Please design the wheel-side half of a floor robot's left gear case. Datum: the axle's centreline where it crosses the split plane; x rearward, y up, z toward the wheel.

- Wheel: 62 across, 17 wide, centred at z = 24.5. It carries 8 N, pushes with up to 10 N and throws dust.
- Axle bush: 8 across, 5 long, from z = 8 outward; inside it a 1 mm flange with flats 11 apart.
- Gear pins: 2 mm, at x = 17.6 and 32.6, ending at z = 10. Gears reach z = 8.
- Motor: 24.2 across, flats 18.3 apart, axis y = 10.1, x = 43 to 73.5, nose 6.2.
- Other half: a 1.0 x 1.2 tongue along the wall's inner edge; 2.9 screws arrive at (-11.7, 12.7), (38, -11) and (46.5, 26.5).
- Chassis: the case swings in a 6.2 slot at (62, -9), z = 11.5 to 14.7.

Grease inside, hair and grit outside. 30,000 a year.

One moulding can hold every axis true to the others, so bush seat, pin bosses, motor cradle and pivot all grow from one ABS floor, 2 thick, at z = 9.3 to 11.3. The walls are 2.2.

The wheel overhangs, so the outer bush sees more than the wheel's load. Weight and push together make 12.8 N, and 12.8 x 35 / 21 = 21 N at the bush, taking the bushes' middles at z = ±10.5 and leaving out the gears' share. It is pressed into a 7.94 bore in a boss 12.4 across, and lugs beside its flats stop it turning. The pin bosses end at z = 8.2, which leaves the gears 0.2 of play on this side.

The trunnion is 5.9 across and 6 long, cored 2.5 so that it doesn't sink. A rebate 1.1 wide and 1.4 deep takes the other half's tongue and keeps the grease in.

The mudguard is part of this half, so it moves with the wheel and needs only 1.5 of clearance over the tyre. It arches over the wheel's upper half out to z = 33.5.

The part in FreeCAD (millimetres):

```python
"""Left outer case."""

import FreeCAD as App
import Part
from FreeCAD import Vector
from math import radians, sqrt, tan

DRAFT = 1
RIB_DRAFT = 0.6
CORNER = 1
PILOT = {2.9: 2.3}  # cored holes for thread-forming screws
CASE_W = 11.3
CASE_ROOM = 9.3
CASE_WALL = 2.2
WORM_M = 0.6
WORM_D = 7
WORM_TEETH = 22
MID_STAGE, LAST_STAGE = (0.6, 18, 32), (0.8, 14, 30)  # module, pinion, wheel
IDLER_U = LAST_STAGE[0] * sum(LAST_STAGE[1:]) / 2
WORM_U = IDLER_U + MID_STAGE[0] * sum(MID_STAGE[1:]) / 2
WORM_V = (WORM_M * WORM_TEETH + WORM_D) / 2
MOTOR_U, MOTOR_280 = 43, (24.2, 18.3, 30.5)
CASE_TOP, CASE_BOTTOM, CASE_END = 17.5, -16, 76
CASE_SCREWS = [(-11.7, 12.7), (38, -11), (46.5, 26.5)]
PIVOT_U = 62
PIVOT_V = -9
PIVOT_D = 6
BUSH_D, BUSH_L, BUSH_W, BUSH_FLANGE, BUSH_FLATS = 8, 5, 8, (13.4, 1), 11
GUARD_R, GUARD_W, GUARD_V = 34.5, 33.5, -3
CASE_PLAN = [(-16.5, CASE_BOTTOM, 5), (CASE_END, CASE_BOTTOM, 5), (CASE_END, 24.6, 3), (40.5, 24.6, 3), (33.5, CASE_TOP, 3), (-16.5, CASE_TOP, 5)]
UP = Vector(0, 0, 1)


def lean(height, angle=DRAFT):
    return height * tan(radians(angle))


def outline(points, z=0, grow=0):
    """A counterclockwise polygon at height z, its corners rounded by a point's third number, then offset by grow."""
    corners = [Vector(p[0], p[1], z) for p in points]
    runs = []
    for i, corner in enumerate(corners):
        before = (corner - corners[i - 1]).cross(UP).normalize()
        after = (corners[(i + 1) % len(corners)] - corner).cross(UP).normalize()
        middle = (before + after) * (1 / (1 + before.dot(after)))
        r = points[i][2] if len(points[i]) > 2 else 0
        if r:
            if before.cross(after).z < 0:
                r = -r  # a hollow corner
            centre = corner - middle * r
            middle.normalize()
            runs.append([centre + n * (r + grow) for n in (before, middle, after)])
        else:
            runs.append([corner + middle * grow])
    edges = []
    for i, run in enumerate(runs):
        if len(run) == 3:
            edges.append(Part.Arc(*run).toShape())
        edges.append(Part.LineSegment(run[-1], runs[(i + 1) % len(runs)][0]).toShape())
    return Part.Wire(edges)


def span(x0, x1, y0, y1):
    return [(x0, y0), (x1, y0), (x1, y1), (x0, y1)]


def straight(points, z0, z1, grow=0):
    return Part.Face(outline(points, z0, grow)).extrude(Vector(0, 0, z1 - z0))


def drafted(points, wide, narrow, angle=DRAFT, grow=0):
    """The outline at height wide, drawn in by the draft toward height narrow."""
    drawn_in = grow - lean(abs(narrow - wide), angle)
    return Part.makeLoft([outline(points, wide, grow), outline(points, narrow, drawn_in)], True, True)


def spun(profile, spot=(0, 0), seam=0):
    """A profile of (r, z) points turned about Z, with its seam at an angle from +x."""
    points = [Vector(r, 0, z) for r, z in profile]
    solid = Part.Face(Part.makePolygon(points + points[:1])).revolve(Vector(0, 0, 0), UP, 360)
    solid.rotate(Vector(0, 0, 0), UP, seam)
    solid.translate(Vector(spot[0], spot[1], 0))
    return solid


def bosses(spots, d, root, tip, seam=0):
    """Round and drafted, d across at the tip."""
    profile = [(0, root), (d / 2 + lean(abs(tip - root), RIB_DRAFT), root), (d / 2, tip), (0, tip)]
    return [spun(profile, spot, seam) for spot in spots]


def holes(spots, d, mouth, floor, lead_in=0.3, draft=0):
    """Cored holes with a lead-in at the mouth. A drafted one has its size 3 mm below the mouth."""
    way, r = (1 if floor > mouth else -1), d / 2 + lean(3, draft)
    profile = [(0, mouth), (r + lead_in, mouth), (r, mouth + way * lead_in), (r - lean(abs(floor - mouth), draft), floor), (0, floor)]
    return [spun(profile, spot) for spot in spots]


def pilots(spots, screw, mouth, floor):
    return holes(spots, PILOT[screw], mouth, floor, draft=RIB_DRAFT)


def round_roots(part, z, way, r=CORNER):
    """Fillets where walls stand on the level z (way 1) or hang from it (way -1)."""
    walls = [face for face in part.Faces if way * (face.CenterOfMass.z - z) > 0.05]
    level = [edge for face in part.Faces if abs(face.CenterOfMass.z - z) < 0.01 for edge in face.Edges]
    roots = [edge for wall in walls for edge in wall.Edges
             if abs(edge.CenterOfMass.z - z) < 0.01 and any(edge.isSame(other) for other in level)]
    return part.makeFillet(r, roots)


def guard_plan():
    """A disc cut off below GUARD_V."""
    x = sqrt(GUARD_R ** 2 - GUARD_V ** 2)
    right, left = Vector(x, GUARD_V, 0), Vector(-x, GUARD_V, 0)
    arc = Part.Arc(right, Vector(0, GUARD_R, 0), left).toShape()
    return Part.Face(Part.Wire([arc, Part.LineSegment(left, right).toShape()]))


def mudguard():
    """Its plate stands out from the outer half's floor, with a fillet onto the case's wall."""
    plate = Part.makeBox(200, 150, CASE_W - CASE_ROOM, Vector(-60, -60, CASE_ROOM))
    draw = lean(GUARD_W - CASE_W, RIB_DRAFT)
    rim = spun([(GUARD_R - 2, CASE_W), (GUARD_R, CASE_W), (GUARD_R - draw, GUARD_W), (GUARD_R - 2 + draw, GUARD_W)], seam=-90)
    ends = [Vector(-50, GUARD_V, CASE_W), Vector(-50, 50, CASE_W), Vector(-50, 50, GUARD_W), Vector(-50, GUARD_V + draw, GUARD_W)]
    rim = rim.common(Part.Face(Part.makePolygon(ends + ends[:1])).extrude(Vector(100, 0, 0)))
    p = plate.fuse(rim).fuse(drafted(CASE_PLAN, CASE_ROOM, 0, RIB_DRAFT)).removeSplitter()
    p = round_roots(p, CASE_ROOM, -1)
    p = p.cut(straight(CASE_PLAN, 0, (CASE_ROOM + CASE_W) / 2, -1))  # ends within the case's floor
    p = round_roots(p, CASE_W, 1)
    return p.common(guard_plan().extrude(Vector(0, 0, GUARD_W)))


def case_half():
    """Floor, walls, the motor's cradle, gear pin bosses, a bush seat and a trunnion."""
    floor, face, pins = CASE_ROOM, CASE_W, [(IDLER_U, 0), (WORM_U, 0)]
    cradle_v = WORM_V - MOTOR_280[0] / 2 - 0.1
    cradle = [(MOTOR_U - 2.2, -4.2), (CASE_END - 1, -4.2), (CASE_END - 1, cradle_v),
              (MOTOR_U - 0.1, cradle_v), (MOTOR_U - 0.1, 23), (MOTOR_U - 2.2, 23)]
    seat_low = BUSH_W - BUSH_FLANGE[1]

    part = straight(CASE_PLAN, floor, face).fuse(drafted(CASE_PLAN, floor, 0, RIB_DRAFT)).removeSplitter()
    part = part.cut(drafted(CASE_PLAN, 0, floor, RIB_DRAFT, -CASE_WALL))
    part = part.fuse(drafted(cradle, floor, 0, RIB_DRAFT))
    for boss in bosses(pins, 5, floor, 8.2):
        part = part.fuse(boss)
    part = part.fuse(Part.makeCylinder((BUSH_FLATS + 3.4) / 2, floor - seat_low, Vector(0, 0, seat_low)))
    part = part.fuse(Part.makeCylinder((BUSH_D + 4.4) / 2, BUSH_W + BUSH_L - face, Vector(0, 0, face)))
    part = part.removeSplitter()
    part = round_roots(part, face, 1)
    part = round_roots(part, floor, -1)
    part = part.cut(drafted(span(MOTOR_U - 0.2, CASE_END - CASE_WALL, WORM_V - 9, WORM_V + 9), 0, floor, RIB_DRAFT))  # square where the motor's can seats
    part = part.fuse(mudguard()).removeSplitter()

    # the seams of the screw bosses lie inside the case's walls
    tab = spun([(0, floor), (3.2, floor), (3.2, face), (0, face)], CASE_SCREWS[2], -90)
    screw_bosses = bosses(CASE_SCREWS[:1], 6.2, floor, 0, 90) + bosses(CASE_SCREWS[1:], 6.2, floor, 0, -90)
    trunnion = bosses([(PIVOT_U, PIVOT_V)], PIVOT_D - 0.1, face, face + 6)
    for boss in [tab] + screw_bosses + trunnion:
        part = part.fuse(boss)
    part = part.removeSplitter()

    flats = BUSH_FLATS + 0.3
    part = part.cut(Part.makeBox(20, flats, BUSH_FLANGE[1], Vector(-10, -flats / 2, seat_low)))  # lugs for the bush's flats
    for hole in (holes(pins, 2.05, 8.2, 10.1, draft=RIB_DRAFT)
                 + holes([(0, 0)], BUSH_D - 0.06, BUSH_W, BUSH_W + BUSH_L)
                 + holes([(PIVOT_U, PIVOT_V)], 2.5, face + 6, face, draft=DRAFT)):
        part = part.cut(hole)
    return part


def motor_openings():
    nose = Part.makeCylinder(6.3 / 2, 3, Vector(MOTOR_U, WORM_V, 0), Vector(-1, 0, 0))
    points = [(WORM_V - 11, 0), (WORM_V - 10.8, 5.3), (WORM_V + 10.8, 5.3), (WORM_V + 11, 0), (WORM_V + 10.8, -5.3), (WORM_V - 10.8, -5.3)]
    points = [Vector(CASE_END - 3, y, z) for y, z in points]
    return [nose, Part.Face(Part.makePolygon(points + points[:1])).extrude(Vector(4, 0, 0))]


def make_left_outer_case():
    rebate = straight(CASE_PLAN, 0, 1.4, 1.1 - CASE_WALL).cut(straight(CASE_PLAN, 0, 1.4, -CASE_WALL - 0.2))
    for x, y in CASE_SCREWS:
        rebate = rebate.cut(Part.makeBox(11.4, 11.4, 1.4, Vector(x - 5.7, y - 5.7, 0)))
    rebate = rebate.cut(straight(span(MOTOR_U - 3.7, 90, -4.7, 40), 0, 1.4))
    p = case_half().cut(rebate)
    for tool in motor_openings() + pilots(CASE_SCREWS, 2.9, 0, CASE_ROOM):
        p = p.cut(tool)
    return p.removeSplitter()


result = make_left_outer_case()
Part.show(result)
```
